At the stern of a 12 kg underwater vehicle, one member must seat the electronics hull, hold the battery pod against sliding, and support the vehicle on deck. Measured from the ground and the centre plane, the 114.3 mm hull lies at 246 mm and the 88.9 mm pod at 119 mm. Hull collars leave an 11 mm gap for it. Two 8 mm decks rest at 202 mm, with notches 10.4 mm wide to 60 mm out. A nylon arch over the hull stands on the decks, its legs from 58.2 mm out; its M5 hold-down screws come down at ±72 mm to a height of 170 mm. A key 8 mm wide, under the hull, spans heights 180.4 to 188.4 mm. Leads up to 5.5 mm thick climb its aft face at ±45 mm and need tying near 176 mm. A tether pull puts 1,130 N sideways and 650 N upward on the hull here, or up to 1,000 N aft. Ground contacts must span at least 110 mm. Forty a year, for sea water.

A 10 mm HDPE plate, routed, fits the collar gap and the deck notches, and needs no coating in the sea.

The pod must not slide, so its seat is a collar bored to 88.9 mm and slit 3.5 mm wide underneath. An M5 screw through ears at 60 mm height closes it; the ears reach 34 mm each side, which suits an 80 mm screw. Two legs run down to the ground outside the ears. Their feet span 128 mm.

Horns at ±58 mm rise to 220 mm and hold the hull sideways. They are only about 7 mm wide at the top: 1,130 N at one tip alone would bend the horn to about 37 MPa, 10 mm lower, and HDPE yields at some 25 MPa. The horn has to lean on the arch's leg, 0.2 mm away, so the 1,130 N case needs a proof test. The tip meets the hull 27 degrees below the level of its axis, so the side pull also lifts the hull, by about 580 N. With the 650 N, that puts 615 N on each hold-down screw. The screws end in steel cross dowels, which bear on 10 x 10 mm less the 6 mm screw hole, 72 mm²: 8.5 MPa on the plastic. Two pairs of 3.4 mm holes, 16 mm apart, take the lead ties.

CAD program (FreeCAD, mm):

```python
"""Rear frame, drawn flat: x runs from the centre plane, y is the height above the ground, and +z points forward.
The pod's seat is a slit collar; under it two legs stand on the ground."""

import math

import FreeCAD as App
import Part
from FreeCAD import Vector

CLEAR = {3: 3.4, 5: 5.5}
DECK_Z = 202
DECK_OUT = 84
FRAME_T = 10
FRAME_LEAD = 0.6
ARCH_BOLT_X = 72
HULL_KEY = (27, 8, 8)
HULL_KEY_PLAY = 0.3
ROUTER_RELIEF = 3.2  # in the corners of the key's notch
HORN_X = 58
HORN_Z = 220
DOWEL_Z, DOWEL_HOLE, BOLT_HOLE, BOLT_HOLE_L = DECK_Z - 25, 10.2, 6, 37  # for M5 cross dowels, 10 x 10
CLAMP_Z, CLAMP_GAP, CLAMP_EAR, FOOT_X = 60, 3.5, 34, (48, 64)
LEAD_TIE_SPAN = 16
FRAME_TIE = (45, 176)
HULL_Z = 246
HULL_D = 114.3
HULL_KEYWAY_R = HULL_D / 2 + 0.2  # the keyways' floor, just clear of the tube's wall
HULL_KEY_Z = HULL_Z - HULL_KEYWAY_R - HULL_KEY_PLAY
POD_Z = 119
POD_D = 88.9


def flipped(points):
    return [(-x, *rest) for x, *rest in reversed(points)]


def outline(points, z):
    """A polygon; the third number rounds its corner."""
    arcs = []
    for i, (x, y, radius) in enumerate(points):
        corner = Vector(x, y, z)
        before = (Vector(*points[i - 1][:2], z) - corner).normalize()
        after = (Vector(*points[(i + 1) % len(points)][:2], z) - corner).normalize()
        half = before.getAngle(after) / 2
        reach = radius / math.tan(half)
        middle = corner + (before + after).normalize() * (radius / math.sin(half) - radius)
        arcs.append((corner + before * reach, middle, corner + after * reach))
    edges = []
    for i, (start, middle, end) in enumerate(arcs):
        edges.append(Part.LineSegment(arcs[i - 1][2], start).toShape())
        edges.append(Part.Arc(start, middle, end).toShape())
    return Part.Face(Part.Wire(edges))


def bore(d, depth, origin, z_dir=Vector(0, 0, 1)):
    return Part.makeCylinder(d / 2, depth, origin, z_dir * -1)


def block(x, y, z):
    return Part.makeBox(abs(x[1] - x[0]), abs(y[1] - y[0]), abs(z[1] - z[0]), Vector(min(x), min(y), min(z)))


def horns():
    """Corners of a frame's top edge, from starboard to port."""
    port = [(HORN_X, HORN_Z, 2), (HORN_X, DECK_Z, 3.2)]
    return flipped(port) + port


def key_notch(z):
    """The notch for the hull's key, from its floor up into the seat, with relieved corners."""
    half, floor, inset = (HULL_KEY[2] + HULL_KEY_PLAY) / 2, HULL_KEY_Z - HULL_KEY[1], ROUTER_RELIEF / 3
    top = floor + HULL_KEY[1] + 5
    radius = ROUTER_RELIEF / 2
    reach = inset + math.sqrt(radius ** 2 - inset ** 2)  # from the corner to the relief's ends
    bulge = inset - radius / math.sqrt(2)

    left = [Vector(-half, floor + reach, z), Vector(bulge - half, floor + bulge, z), Vector(reach - half, floor, z)]
    right = [Vector(half - reach, floor, z), Vector(half - bulge, floor + bulge, z), Vector(half, floor + reach, z)]
    top_left, top_right = Vector(-half, top, z), Vector(half, top, z)
    return Part.Face(Part.Wire([
        Part.LineSegment(top_left, left[0]).toShape(),
        Part.Arc(*left).toShape(),
        Part.LineSegment(left[2], right[0]).toShape(),
        Part.Arc(*right).toShape(),
        Part.LineSegment(right[2], top_right).toShape(),
        Part.LineSegment(top_right, top_left).toShape(),
    ]))


def hull_seat(frame):
    """Cuts the hull's seat between a frame's horns, the key's notch, and the holes for the arch's screws and their cross dowels."""
    frame = frame.cut(bore(HULL_D, FRAME_T, Vector(0, HULL_Z, FRAME_T / 2)))
    frame = frame.cut(key_notch(-FRAME_T / 2).extrude(Vector(0, 0, FRAME_T)))
    for side in (-1, 1):
        frame = frame.cut(bore(DOWEL_HOLE, FRAME_T, Vector(side * ARCH_BOLT_X, DOWEL_Z, FRAME_T / 2)))
        frame = frame.cut(bore(BOLT_HOLE, BOLT_HOLE_L, Vector(side * ARCH_BOLT_X, DECK_Z, 0), Vector(0, 1, 0)))
    return frame


def pod_seat(frame, d):
    front = Vector(0, POD_Z, FRAME_T / 2)
    frame = frame.cut(bore(d, FRAME_T, front))
    return frame.cut(Part.makeCone(d / 2 + FRAME_LEAD, d / 2, FRAME_LEAD, front, Vector(0, 0, -1)))


heel, toe = FOOT_X
port = [(DECK_OUT + 1, DECK_Z, 1), (DECK_OUT + 1, 168, 8), (57, 152, 20), (57, 94, 25), (CLAMP_EAR, CLAMP_Z + 12, 6), (CLAMP_EAR, CLAMP_Z - 10, 8),
        (toe, 7, 3), (toe, 0, 2), (heel, 0, 2), (16, CLAMP_Z - 12, 6)]
frame = outline(port + flipped(port) + horns(), -FRAME_T / 2).extrude(Vector(0, 0, FRAME_T))
frame = hull_seat(frame)
frame = pod_seat(frame, POD_D)
frame = frame.cut(block((-CLAMP_GAP / 2, CLAMP_GAP / 2), (0, POD_Z), (-FRAME_T, FRAME_T)))
frame = frame.cut(bore(CLEAR[5], 2 * CLAMP_EAR, Vector(CLAMP_EAR, CLAMP_Z, 0), Vector(1, 0, 0)))
for side in (-1, 1):
    for dx in (-LEAD_TIE_SPAN / 2, LEAD_TIE_SPAN / 2):
        frame = frame.cut(bore(CLEAR[3], FRAME_T, Vector(side * FRAME_TIE[0] + dx, FRAME_TIE[1], FRAME_T / 2)))

result = frame
Part.show(result)
```
